Each secondary pole of a 5 A current transformer is one conductor that takes two M4 terminal screws, tightened to 1.2 N m, 5.5 mm to either side of its middle; their plain necks can dip 0.3 mm below its top. Its ends drop into plastic pockets 10.3 wide and 4.3 high with 1 mm corner radii, whose floors are 17.5 mm from the middle each way. Pressure plates under the screws straddle it with ears 10.5 mm apart inside. The winding's lead, two copper wires of 1.06 and 0.85 mm side by side, arrives from one long side at mid-length and mid-height and is soldered on. The air is dry and indoors, and production needs 100,000 a year.

Pockets and ears together suit a standard flat bar of 10 x 4 mm, so the part is free-cutting brass sawn to length, with no tool for its shape. At 34.4 mm it has 0.3 mm to spare at each end. Its long edges have a 0.8 mm radius, inside the pockets' 1 mm corners.

The two M4 holes are tapped right through, which gives one diameter of thread. A screw at 1.2 N m pulls with about 1.2 / (0.2 x 0.004) = 1500 N. Over the 3.7 mm of thread below the neck that is 1500 / (3.14 x 4 x 3.7) = 32 MPa in shear, which brass carries easily.

A 2.2 mm cross hole at the middle takes both wires of the lead, 1.91 mm side by side, so the joint is held mechanically before it is soldered. The bar is tinned, which helps both the solder and the contact with the wires.

The model, in FreeCAD:

```python
"""Terminal. A length of flat bar with two tapped holes, and a cross hole in which the lead is soldered."""

import FreeCAD as App
import Part
from FreeCAD import Vector

PLAY = 0.1
DEPTH = 42
FACE_WALL = 2.5
FACE = DEPTH / 2
FLOOR = FACE - FACE_WALL
THREAD = 4
TERMINAL_W = 10
TERMINAL_T = 4
TERMINAL_R = 0.8
SEAT = FLOOR - 1
TERMINAL_L = 2 * SEAT - 6 * PLAY
SCREW_Y, SOLDER_HOLE = 5.5, 2.2

terminal = Part.makeBox(TERMINAL_W, TERMINAL_L, TERMINAL_T,
                        Vector(-TERMINAL_W / 2, -TERMINAL_L / 2, -TERMINAL_T / 2))
long_edges = [e for e in terminal.Edges if e.BoundBox.YLength > TERMINAL_L / 2]
terminal = terminal.makeFillet(TERMINAL_R, long_edges)

holes = [Part.makeCylinder(THREAD / 2, TERMINAL_T + 2, Vector(0, y, -TERMINAL_T / 2 - 1))
         for y in (-SCREW_Y, SCREW_Y)]
holes.append(Part.makeCylinder(SOLDER_HOLE / 2, TERMINAL_W + 2,
                               Vector(-TERMINAL_W / 2 - 1, 0, 0), Vector(1, 0, 0)))
terminal = terminal.cut(holes)

result = terminal
Part.show(result)
```
